The dust bin of a small vacuum cleaner has a cover that its owner takes off at every emptying, and the joint must not leak at 1,100 Pa of suction. The bin's rim measures 140 x 91.5 outside, with corners of radius 9, and is 2.6 wide; the shut cover lies 1.0 above it. Inside the rim a lip hangs from the cover, 134.5 x 86 over its outer faces and rounded at its root with a radius of 0.6, and the seal has to stay on the cover when it is lifted. Fine dust and an occasional rinse are to be expected, and 60,000 bins are built a year.

A soft foam frame, die-cut from sheet, suits a flat joint that is closed by hand. The foam's cells must be closed, as open ones would let air seep through and would soak up water at a rinse. It is 1.5 thick and is squeezed to the 1.0 gap, by a third. That leaves something in hand where the cover bows or the rim is uneven, and a soft foam doesn't push the cover open.

The frame measures 140.7 x 92.2 outside, 0.35 beyond the rim all round, so a small error in placing it still leaves the rim covered. Its border is about 3 wide. The opening of 134.6 x 86.1 fits closely round the cover's lip, which centres the frame while it is glued on. The rounding at the lip's root presses into the foam's inner edge. Over the rim it takes up to 0.2 of the gap, so the foam is squeezed to 0.8 there, by almost half, which soft foam bears.

One closed frame has no joints at the corners where air could leak.

CAD program (build123d, mm):

```python
"""Cover gasket."""

from build123d import *

BIN_HALF = 70
BIN_Y0 = -75.5
BIN_Y1 = 16
BIN_CORNER = 9
COVER_GASKET_T = 1.5
NARROW_BORDER = 3
length = 2 * BIN_HALF + 0.7
width = BIN_Y1 - BIN_Y0 + 0.7
thick = COVER_GASKET_T
corner = BIN_CORNER + 0.35
border = NARROW_BORDER + 0.05

with BuildPart() as pad:
    with BuildSketch():
        RectangleRounded(length, width, corner)
        if border:
            RectangleRounded(length - 2 * border, width - 2 * border, max(1, corner - border), mode=Mode.SUBTRACT)
    extrude(amount=thick)

result = pad.part
```
